- Seat between the cast foot of a robot arm and the steel deck of its track carriage. The foot's machined pads need a flat, parallel face.
- Datum: the robot's turning axis.
- Above: four corner pads, roughly triangles with 200 mm legs, square corners at (±208, ±208), farthest point 462 mm from the axis.
- Below: rolled deck plate, 1,170 mm wide and 40 mm thick, with a 640 mm round opening.
- Eight M24 x 100 bolts at (±345, ±240) and (±240, ±345) pass through into threads in the deck. Above the seat they cross 28 mm of foot and a 4 mm washer. Each clamps with about 130 kN.
- Two 20 mm pins at (293, 293) and (-293, -293) join deck and foot directly; they must not be held here.
- Indoors, dusty. 1,500 a year.

The bolts set the thickness. Of 100 mm, 32 go to foot and washer, and I want about one and a half diameters of thread in the deck. A plate of 29.5 mm leaves 38.5 mm. It is made from 35 mm S235 plate with both faces milled flat and parallel, 2.75 mm a side; 30 mm plate would leave 0.25 mm a side, less than rolled plate is out of flat over 1,100 mm.

That alone does not give the pads a flat seat. About 25 kN bends the ring 1 mm between two pads, and each bolt pulls 130 kN, so on a rolled deck the ring takes the deck's shape. So I ask the deck's designer for 45 mm plate with its whole top milled flat, 5 mm deep, so that 40 mm remain for the bolts. On that the ring stays flat under the pads.

The outline is flame-cut as a ring, 1,100 mm outside, so it reaches 88 mm past the pads and still lies on the deck. The 640 mm bore matches the deck's opening.

Bolt holes are 45 mm. Each pad keeps about 18,000 mm² of contact under two bolts, so 260 kN presses with 14 MPa. The pin holes are 20.5 mm, 0.25 mm clear all round, so the pins locate the foot on the deck and the ring only fills the space. Four 7 mm holes hold it in the jig. The upper rim has a 2 mm bevel, and the plate is painted, except underneath and where the pads stand: the bolts stretch only about 0.1 mm, and paint that creeps in the joint would slacken them. For the same reason I ask the designers of deck and foot to leave the deck under the ring and the foot's pads bare.

The part in FreeCAD (millimetres):

```python
"""Adapter plate."""

import FreeCAD as App
import Part
from FreeCAD import Vector
from math import cos, radians, sin

TOOLING_D = 7  # holes by which the plate is screwed to its fixture
CARRIAGE_HOLE = 640
ADAPTER_D, ADAPTER_T, ADAPTER_BEVEL = 1100, 29.5, 2  # both faces milled; no paint underneath or where the foot's pads stand
ANCHORS = [(sx * x, sy * y) for x, y in ((345, 240), (240, 345)) for sx in (1, -1) for sy in (1, -1)]
FOOT_PINS = [(293, 293), (-293, -293)]
FOOT_PIN = (20, 80)
MIDDLE = ((0, 0),)


def polar(r, angle):
    return r * cos(radians(angle)), r * sin(radians(angle))


def ring(pcd, count, start=None):
    """A bolt circle; it straddles the x axis unless a start angle is given."""
    return [polar(pcd / 2, (180 / count if start is None else start) + 360 * k / count) for k in range(count)]


def drilled(d, spots=MIDDLE):
    return [Part.makeCylinder(d / 2, ADAPTER_T + 2, Vector(x, y, -1)) for x, y in spots]


PLATE_TOOLING = ring(CARRIAGE_HOLE + 80, 4, 0)
ADAPTER_HOLES = {"pin holes": drilled(FOOT_PIN[0] + 0.5, FOOT_PINS), "tooling holes": drilled(TOOLING_D, PLATE_TOOLING)}

plate = Part.makeCylinder(ADAPTER_D / 2, ADAPTER_T)
top_edge = [e for e in plate.Edges if abs(e.CenterOfMass.z - ADAPTER_T) < 0.01]
plate = plate.makeChamfer(ADAPTER_BEVEL, top_edge)
plate = plate.cut(drilled(CARRIAGE_HOLE) + drilled(45, ANCHORS))
for holes in ADAPTER_HOLES.values():
    plate = plate.cut(holes)

result = plate
Part.show(result)
```
